Behind the dark front window of a robot vacuum cleaner sit the sensors that see furniture and the charging dock. One piece should carry them all. Datum: the robot's centre on the floor; bearings count from the nose, in mm.
- Six pairs of emitter and detector, each 3 diameter by 5 long, look outward at bearings ±11, ±38 and ±55 degrees. The two of a pair stand 14 apart, axes at z 51.5, backs at 157.8 from the centre. No light may pass directly between them.
- Two dock receivers, 4 wide, 6 deep and 4 high, stand at x ±3.4, y 149, bases at z 50. Each may see only its own side.
- Chassis posts end at z 48: radius 159 at ±29 degrees (2.9 screws) and radius 160.3 at ±79 degrees (2.2 screws).
- The bumper comes in to radius 166.5.
- Leads leave inward. 500,000 a year.

Stray light is the main risk here: a detector that sees its own emitter reports a wall that isn't there. So every emitter and detector gets its own channel in black ABS, 3.1 mm wide with walls of about 1.45 mm. The channels run 2.4 mm past the sensors' tips, and a 1.4 mm wall stands between the two of each pair. The sensors' backs stand 0.5 mm inside the arc's inner edge at radius 158.3. If the wall ended at that edge, light could pass straight from one to the other through a gap of about 0.4 mm behind it. So the wall runs in to radius 157, 0.8 mm past the backs.

All pockets open upward. The mould then needs no slides, and sensors drop in from above and are glued. Each dock receiver looks out through a tunnel of its own, with walls of 1.4 mm.

Straight tunnels wouldn't keep each receiver to its own side. From a receiver's outer edge at x 5.4, y 152, light would pass the tip of a middle wall at x 0.7, y 165.4, so each would see about 19 degrees across the nose. So each tunnel turns outward by 20 degrees from the receiver's face. That brings the inner edge of its mouth to x 5.5, just beyond the receiver's outer edge, and each receiver sees only from straight ahead to about 36 degrees on its own side. The tunnels' inner walls part in a V, because a solid wedge between them would be 11 mm thick at the front and would sink as it cools. The ribs beside the tunnels start at 3.4 degrees, inside the outer walls.

The floor is a 2 mm arc that ends at radius 165.7 and stays clear of the pressed-in bumper. It narrows beyond 67 degrees, where it only has to reach the end screws. Upright ribs, 1.6 mm thick and 11 mm high, stiffen the long arc along its inner edge.

The part in CadQuery (millimetres):

```python
"""Proximity holder. Each emitter and detector lies at the back of a black channel of its own."""

import math
import cadquery as cq


def polar(r, bearing, about=(0, 0)):
    """A point at a bearing from the nose, positive to the right."""
    return about[0] + r * math.sin(math.radians(bearing)), about[1] + r * math.cos(math.radians(bearing))


def sides(*points):
    """Each point on the right and on the left."""
    return [(s * x, y) for x, y in points for s in (1, -1)]


WALL = 2
DRAFT = 0.55
BIG, SMALL = 2.9, 2.2  # thread-forming screws
CLEAR = {BIG: 3.2, SMALL: 2.5}
BOND = 0.1  # round a sensor in its pocket
RECEIVER = (4, 6, 4)
HOMING = sides((3.4, 149))  # a receiver for each of the dock's two beams
HOMING_TURN = 20  # of their tunnels, outward
SCAN_R = 158.3
SCAN_Z = 48
SCAN_BEARINGS = (-55, -38, -11, 11, 38, 55)
SCAN_POSTS = sides(polar(159, 29), polar(160.3, 79))
DIODE = (3, 5)  # diameter and length of an infrared emitter or detector
SCAN_GAP = 14  # between the two of a pair

floor, d, front = SCAN_Z + WALL, DIODE[0], SCAN_R + 7.4
(x, y), (w, deep) = HOMING[0], RECEIVER[:2]
TALL, LOW = 11, 7  # heights above the floor
spread = TALL * math.tan(math.radians(DRAFT))  # of a pocket's sides at its top


def level(z):
    return cq.Workplane("XY", origin=(0, 0, z))


def sector(r0, r1, a0, a1):
    """Part of a ring about the origin, between two bearings."""
    mid = (a0 + a1) / 2
    return (
        level(SCAN_Z)
        .moveTo(*polar(r0, a0))
        .threePointArc(polar(r0, mid), polar(r0, a1))
        .lineTo(*polar(r1, a1))
        .threePointArc(polar(r1, mid), polar(r1, a0))
        .close()
    )


def tunnel(width, y0, y1, z):
    """Outline of the right homing tunnel, cut off square to the nose at both ends."""
    turn = math.radians(HOMING_TURN)
    half = width / 2 / math.cos(turn)
    x0, x1 = [x + (v - y - deep / 2) * math.tan(turn) for v in (y0, y1)]
    return level(z).polyline([(x0 - half, y0), (x0 + half, y0), (x1 + half, y1), (x1 - half, y1)]).close()


def block(width, y0, y1, *xs):
    """Upright blocks on the floor, narrowing by the draft."""
    return (
        level(floor)
        .pushPoints([(v, (y0 + y1) / 2) for v in xs])
        .rect(width, y1 - y0)
        .extrude(LOW, taper=DRAFT)
    )


def pocket(width, y0, y1, *xs):
    """Cutters that stand on the floor and widen upward by the draft."""
    return (
        level(floor + TALL)
        .pushPoints([(v, (y0 + y1) / 2) for v in xs])
        .rect(width + 2 * spread, y1 - y0 + 2 * spread)
        .extrude(-TALL, taper=DRAFT)
    )


def around(body, bearing):
    return body.rotate((0, 0, 0), (0, 0, 1), -bearing)


# floor
back = y - deep / 2 - 1.4
body = (
    sector(SCAN_R, front, -67, 67).extrude(WALL)
    .union(sector(SCAN_R, SCAN_R + 4.8, -81, 81).extrude(WALL))
    .union(level(SCAN_Z).pushPoints(SCAN_POSTS[:2]).circle(7.4 / 2).extrude(WALL))
    .union(
        level(SCAN_Z)
        .center(0, (back + SCAN_R + 1) / 2)
        .rect(4 * x + 1.4, SCAN_R + 1 - back)
        .extrude(WALL)
    )
    .union(tunnel(w + 3.8, y, SCAN_R + 1, SCAN_Z).extrude(WALL).mirror("YZ", union=True))
)

# back walls, drafted on all sides
ring = (
    cq.Workplane("XZ")
    .polyline([
        (SCAN_R, floor),
        (SCAN_R + 1.6, floor),
        (SCAN_R + 1.6 - spread, floor + TALL),
        (SCAN_R + spread, floor + TALL),
    ])
    .close()
    .revolve(360, (0, 0, 0), (0, 1, 0))
)
for a0, a1 in ((3.4, 26), (32, 67)):
    wedge = level(floor).polyline([(0, 0), polar(200, a0), polar(200, a1)]).close().extrude(TALL, taper=DRAFT)
    wall = ring.intersect(wedge)
    body = body.union(wall).union(wall.mirror("YZ"))

# channels of the emitters and detectors
pair = (-SCAN_GAP / 2, SCAN_GAP / 2)
housings = block(d + 3, SCAN_R + 0.6, front - 0.5, *pair)
divider = block(1.4, SCAN_R - 1.3, front - 0.1, 0)  # the wall between a pair runs in past their backs
channels = pocket(d + BOND, SCAN_R - 2, front + 1, *pair)
for bearing in SCAN_BEARINGS:
    body = body.union(around(housings, bearing)).union(around(divider, bearing))
for bearing in SCAN_BEARINGS:
    body = body.cut(around(channels, bearing))

# tunnels of the homing receivers, turned outward so that each sees only its own side; their inner walls part in a V
body = body.union(block(4 * x + 1.4, back, y + deep / 2, 0)).union(
    tunnel(w + 3.8, y, front - 0.5, floor).extrude(LOW, taper=DRAFT).mirror("YZ", union=True)
)
bores = tunnel(w + 1 + 2 * spread, y + deep / 2 - spread, front + 1 + spread, floor + TALL).extrude(-TALL, taper=DRAFT)
body = (
    body.cut(pocket(w + BOND, y - (deep + BOND) / 2, y + (deep + BOND) / 2, x, -x))
    .cut(bores)
    .cut(bores.mirror("YZ"))
    .cut(pocket(1.8, y - deep / 2 - 3, y - deep / 2 + 3, x, -x))
)

# screw holes
for size, posts in ((BIG, SCAN_POSTS[:2]), (SMALL, SCAN_POSTS[2:])):
    body = body.cut(level(SCAN_Z).pushPoints(posts).circle(CLEAR[size] / 2).extrude(WALL))

result = body
```
